- Outer link of the longer fingers of a child's prosthetic hand, closed by a cord and opened by an elastic.
- Datum: its joint axis; x toward the tip, z to the back.
- Inner link: a tongue 5.4 wide, rounded to 4.7 radius, with 5.5 mm free behind the axis up to z = 3.7; above that its end face stands at x = -4, leaning back 5°. Its hook reaches forward to x = 7.2, 3.3 wide and up to z = 7.1, on a gusset that slopes back at 56° from z = 2.5.
- Pin: 5 mm, 11 long; head 6.4 across with flats, 1.3 long, not to turn. On its underside a latch 2.4 wide has a barb on the last 1.2 mm, reaching 2.85 from the axis.
- Curl 80°; straight, it stops on the hook.
- Elastic: underside at z = 4.7.
- Cord: 0.6 mm, 34 N, from below the joint, tied here.
- Knock: 25 N backward at x = 30.
- Neighbours at 14 mm pitch; reach up to 45 mm.
- 100 a year.

The tip begins as a fork 11 mm wide, to match the pin's length, with a 6 mm slot that leaves 2.5 mm cheeks. One cheek has the pocket for the pin's head, the other a ledge for the barb, which can be reached from the side.

A second hook rises from a recess in the back. Its rear face meets the inner link's hook and is the stop. The knock gives 25 × 30 = 750 N mm, or about 115 N at 6.6 mm above the axis, so the hook is nearly 8 mm long in the direction of that push. The elastic goes round both hooks.

The cord is tied to a 3.4 mm bar across a pocket underneath, where the knot lies out of the way. With 34 N over 4.6 mm the bar sees 39 N mm, or 10 MPa.

It is printed in PLA on a flat at z = 7.1, so the layers run along the finger. Beyond the fork it bends down toward the thumb.

The model, in CadQuery:

```python
"""Long fingertip."""

import math
import cadquery as cq

KNUCKLE_Z = 6                # the inner link's knuckle axis above its underside
MIDDLE_JOINT = (23, -1.3)    # along and above the knuckle axis
TIP_DROOP = 5
PLAY = 0.3                   # on a pin's diameter in its seat, beside a tongue, and behind a barb
GAP = 0.4                    # round a part that swings
LEAD_IN = 0.3                # chamfer at the mouth of a bore, fork or lane
FAR = 100                    # through all
BOW_STEPS, BOW_SPANS = 400, 16                   # how finely a section is sampled, and the spans of its spline
NOSE_R = KNUCKLE_Z           # here only a measure for depths of cut
SLOT_W = 6
FRONT_TONGUE_R = KNUCKLE_Z + MIDDLE_JOINT[1]
CHANNEL_W = 1.5              # cord channel under the tip
TIP_HOOK = (8.7, 3.3, 3, FRONT_TONGUE_R, 7.1, 1.2, 0)    # length, width, foot, seat, top, corner, back
CHIN_Z = 2.5
CHIN_SLOPE = 56
RECESS_FLOOR = 3.8
HOOK_LIP, HOOK_EDGE = 0.9, 0.5
HOOKS_MEET = 7.2             # ahead of the middle joint
MOAT, MOAT_EDGE = 1.1, 0.5   # room round a hook for its elastic, and its bevelled lip
TIP_BACK = 7.1               # the flat on which a tip is printed
FORK_REAR = -3.9
FORK_REACH = 5.1             # of its round ends behind the pin, where they take a knock on the tip
LONG_TIP = [
    (-6, 1.6, 0, 11, 12.6, 8), (0, 1.6, 0, 11, 12.6, 8), (6, 1.6, 0, 11, 12.6, 5.5), (12, 1.8, 1, 11.1, 12.4, 4), (17.5, 1.8, 8, 11.1, 12, 3.5),
    (22.5, 0.4, 25, 10.8, 11, 3), (26.5, -2.2, 38, 10.1, 9.6, 2.6), (29.6, -5, 43, 9.2, 8.6, 2.3),
]
TIP_DOME, DOME_ANGLES = 4.6, (28, 50, 68, 83)
TIE_BAR_AT, TIE_BAR_D = (13, -2), 3.4
KNOT_POCKET, KNOT_CORNER, KNOT_ROOF = (8.4, 4.6), 1.5, 1.6
FINGER_STEM = (5, 2.3, 2.6, 6.4, 1.3)            # shank, under, over, head_d, head_l
FINGER_LATCH = (1.2, 1.7, 2.2, 0.65, 2.4)        # barb, back, ledge, catch, width
FLANK = 0.7
TIP_PIN = (FINGER_STEM, 11, 8.5)                 # stem, length, far cheek
BAND = 0.9                   # section of a stretched elastic


def sin(degrees):
    return math.sin(math.radians(degrees))


def cos(degrees):
    return math.cos(math.radians(degrees))


def tan(degrees):
    return math.tan(math.radians(degrees))


def across_pin(x):
    """The workplane across the tip's pin, so far from its head end; its x axis points to the underside."""
    return cq.Workplane(cq.Plane((0, x - TIP_PIN[1] / 2, 0), (0, 0, -1), (0, 1, 0)))


def bow(half, high, fullness):
    """Half a superellipse across x = 0, from +y to -y: fullness 2 is an ellipse, 6 nearly square."""
    def bulge(value):
        return math.copysign(abs(round(value, 9)) ** (2 / fullness), value)

    fine = [cq.Vector(0, half * bulge(cos(a)), high * bulge(sin(a))) for a in (180 * k / BOW_STEPS for k in range(BOW_STEPS + 1))]
    run = [0]
    for a, b in zip(fine, fine[1:]):
        run.append(run[-1] + (b - a).Length)
    span = run[-1] / BOW_SPANS
    points = [fine[0]]
    for k in range(1, BOW_SPANS):
        s = span * k
        i = sum(r <= s for r in run) - 1
        points.append(fine[i] + (fine[i + 1] - fine[i]) * ((s - run[i]) / (run[i + 1] - run[i])))
    points.append(fine[-1])
    ends = [cq.Vector(0, 0, math.copysign(span, sign * high)) for sign in (1, -1)]
    return cq.Edge.makeSpline(points, ends, parameters=list(range(BOW_SPANS + 1)), scale=False)


def section(place, width, high, fullness):
    """A closed section across x."""
    return cq.Wire.assembleEdges([bow(width / 2, high / 2, fullness), bow(width / 2, -high / 2, fullness)]).moved(place)


def hook_outline(x, z, length, width, corner):
    half = width / 2
    nook = corner * (1 - math.sqrt(0.5))
    return (
        cq.Workplane("XY", origin=(x, 0, z))
        .moveTo(corner, -half)
        .lineTo(length - half, -half)
        .threePointArc((length, 0), (length - half, half))
        .lineTo(corner, half)
        .threePointArc((nook, half - nook), (0, half - corner))
        .lineTo(0, corner - half)
        .threePointArc((nook, nook - half), (corner, -half))
        .wire()
        .val()
    )


def hook(size):
    """A hook for an elastic, along +x from the plane in which the joint's stop faces meet."""
    length, width, foot, seat, top, corner, back = size
    levels = ((foot, HOOK_LIP), (seat + BAND, HOOK_LIP), (seat + BAND + HOOK_LIP, 0), (top, 0))
    outlines = [hook_outline(HOOKS_MEET + back, z, length - back - short, width, corner) for z, short in levels]
    post = cq.Workplane(obj=cq.Solid.makeLoft(outlines, True)).clean()
    return post.faces(">Z").edges().chamfer(HOOK_EDGE)


def moat(size, floor, lip):
    """The room round a hook; lip is the height of the face in which it opens with a bevel."""
    length, width = size[:2]
    levels = [(floor, 0), (lip - MOAT_EDGE, 0), (lip + GAP, MOAT_EDGE + GAP), (floor + 2 * NOSE_R, MOAT_EDGE + GAP)]
    outlines = []
    for z, wider in levels:
        r = width / 2 + MOAT + wider
        end = length + MOAT + wider
        outlines.append(
            cq.Workplane("XY", origin=(HOOKS_MEET, 0, z))
            .moveTo(-width, -r)
            .lineTo(end - r, -r)
            .threePointArc((end, 0), (end - r, r))
            .lineTo(-width, r)
            .close()
            .val()
        )
    return cq.Workplane(obj=cq.Solid.makeLoft(outlines, True))


def funnel(d, x):
    """The lead-in of a hole that runs along the pin from x."""
    return cq.Workplane(obj=cq.Solid.makeCone(
        d / 2 + 2 * LEAD_IN, d / 2 - LEAD_IN, 3 * LEAD_IN,
        cq.Vector(0, x - LEAD_IN - TIP_PIN[1] / 2, 0), cq.Vector(0, 1, 0),
    ))


def flatted(x, stem, play):
    """The outline of a pin's head between the stem's two flats, all with so much play."""
    shank, under, over, head_d, head_l = stem
    r = (head_d + play) / 2
    low, high = -under - play / 2, over + play / 2
    low_x, high_x = math.sqrt(r * r - low * low), math.sqrt(r * r - high * high)
    return (
        across_pin(x)
        .moveTo(low_x, low)
        .threePointArc((r, 0), (high_x, high))
        .lineTo(-high_x, high)
        .threePointArc((-r, 0), (-low_x, low))
        .close()
    )


def pin_seat(size):
    """A finger pin's seat. In the far cheek a gable bears the pin's two flanks; the latch lies free in a slot above that, whose top is its ledge."""
    stem, length, cheek = size
    shank, under, over, head_d, head_l = stem
    barb, back, ledge, catch, latch_w = FINGER_LATCH
    r = shank / 2
    end, step, slot_w = length + 2, length - barb - PLAY, latch_w + 2 * PLAY
    under, over = (min(flat, math.sqrt(r * r - FLANK * FLANK)) + PLAY / 2 for flat in (under, over))

    # the pocket whose flats keep the pin's head from turning, and the bore, with a lead-in to each
    wide = PLAY + 2 * LEAD_IN
    levels = ((-2, wide), (0, wide), (LEAD_IN, PLAY), (head_l, PLAY))
    pocket = cq.Workplane(obj=cq.Solid.makeLoft([flatted(x, stem, more).val() for x, more in levels], True))
    flats = flatted(head_l, stem, PLAY).extrude(end - head_l)
    bore = (
        across_pin(head_l)
        .circle((shank + PLAY) / 2)
        .extrude(cheek - head_l)
        .union(funnel(shank + PLAY, head_l))
        .intersect(flats)
    )

    # the gable's two slopes pass the flanks' corners at 45 degrees
    reach = FLANK + shank
    slopes = (
        across_pin(cheek)
        .polyline([(-shank, -under - reach), (ledge, ledge - FLANK - under), (ledge, FLANK + over - ledge), (-shank, over + reach)])
        .close()
        .extrude(end - cheek)
    )
    gable = across_pin(cheek).circle((shank + PLAY) / 2).extrude(end - cheek).intersect(flats).intersect(slopes)
    slot = across_pin(cheek).center(ledge / 2, 0).rect(ledge, slot_w).extrude(end - cheek).edges("|Y").fillet(GAP)

    # the ledge is left whole, since the barb has its own lead-in
    below_latch = cq.Workplane("XY", origin=(0, 0, -back)).box(FAR, FAR, FAR, centered=(True, True, False))
    lead_in = funnel(shank + PLAY, cheek).intersect(below_latch)

    # room for the barb, which lies as clear as the latch's back
    room = 2 * ledge + catch - back
    barb_room = across_pin(step).center(room / 2, 0).rect(room, slot_w).extrude(end - step).edges("|Y").fillet(GAP)

    return pocket.union(bore).union(gable).union(slot).union(lead_in).union(barb_room)


rows = LONG_TIP
pin = TIP_PIN

x, z, tilt, width, high, n = rows[-1]
end = cq.Location((x, 0, z), (0, tilt, 0))
sections = [section(cq.Location((x, 0, z), (0, tilt, 0)), width, high, n) for x, z, tilt, width, high, n in rows]
sections += [section(end * cq.Location((TIP_DOME * sin(a), 0, 0)), width * cos(a), high * cos(a), n - (n - 2) * sin(a)) for a in DOME_ANGLES]
link = cq.Workplane(obj=cq.Solid.makeLoft(sections))
link = link.cut(cq.Workplane("XY", origin=(0, 0, TIP_BACK)).box(FAR, FAR, FAR, centered=(True, True, False)))

# the fork: round ends, and the slot for the tongue
behind = (
    cq.Sketch()
    .push([(-FAR / 2, 0)])
    .rect(FAR, FAR)
    .reset()
    .ellipse(FORK_REACH, FRONT_TONGUE_R, mode="s")
    .polygon([
        (0, 0), (0, 2 * TIP_BACK), (FORK_REAR - TIP_BACK * tan(TIP_DROOP), 2 * TIP_BACK),
        (FORK_REAR + TIP_BACK * tan(TIP_DROOP), 0), (0, 0),
    ], mode="s")
)
link = link.cut(cq.Workplane("XZ", origin=(0, FAR / 2, 0)).placeSketch(behind).extrude(FAR))

chin = CHIN_Z - GAP / cos(CHIN_SLOPE)
throat = (
    cq.Workplane("XZ", origin=(0, SLOT_W / 2, 0))
    .polyline([(0, chin - HOOKS_MEET * tan(CHIN_SLOPE)), (HOOKS_MEET, chin), (HOOKS_MEET, 2 * TIP_BACK), (0, 2 * TIP_BACK)])
    .close()
    .extrude(SLOT_W)
)
tongue_slot = (
    cq.Workplane("XZ", origin=(FRONT_TONGUE_R + GAP - FAR / 2, SLOT_W / 2, 0))
    .rect(FAR, FAR)
    .extrude(SLOT_W)
    .union(throat)
)
link = link.cut(tongue_slot)

# the lead-in between the two round cheeks
half = [(2 * LEAD_IN - FORK_REACH, SLOT_W / 2 - LEAD_IN / 2), (-FORK_REACH - LEAD_IN / 2, SLOT_W / 2 + 2 * LEAD_IN)]
fork_mouth = (
    cq.Workplane("XY", origin=(0, 0, -FORK_REACH / 2))
    .polyline([*((x, -y) for x, y in half), *half[::-1]])
    .close()
    .extrude(FORK_REACH)
)
link = link.cut(fork_mouth)

# recess, and the hook for the elastic
link = link.cut(moat(TIP_HOOK, RECESS_FLOOR, lip=TIP_BACK)).union(hook(TIP_HOOK))

# cord channel, knot pocket and tie bar
knot_pocket = (
    cq.Workplane("XY", origin=(TIE_BAR_AT[0], 0, KNOT_ROOF))
    .rect(*KNOT_POCKET)
    .extrude(-2 * NOSE_R)
    .edges("|Z")
    .fillet(KNOT_CORNER)
)
channel = (
    cq.Workplane("XY", origin=(TIE_BAR_AT[0] / 2, 0, TIE_BAR_AT[1]))
    .rect(TIE_BAR_AT[0], CHANNEL_W)
    .extrude(-NOSE_R)
)
tie_bar = (
    cq.Workplane("XZ", origin=(TIE_BAR_AT[0], SLOT_W / 2, TIE_BAR_AT[1]))
    .circle(TIE_BAR_D / 2)
    .extrude(SLOT_W)
)
link = link.cut(knot_pocket).cut(channel).union(tie_bar)

link = link.cut(pin_seat(pin))

result = link
```
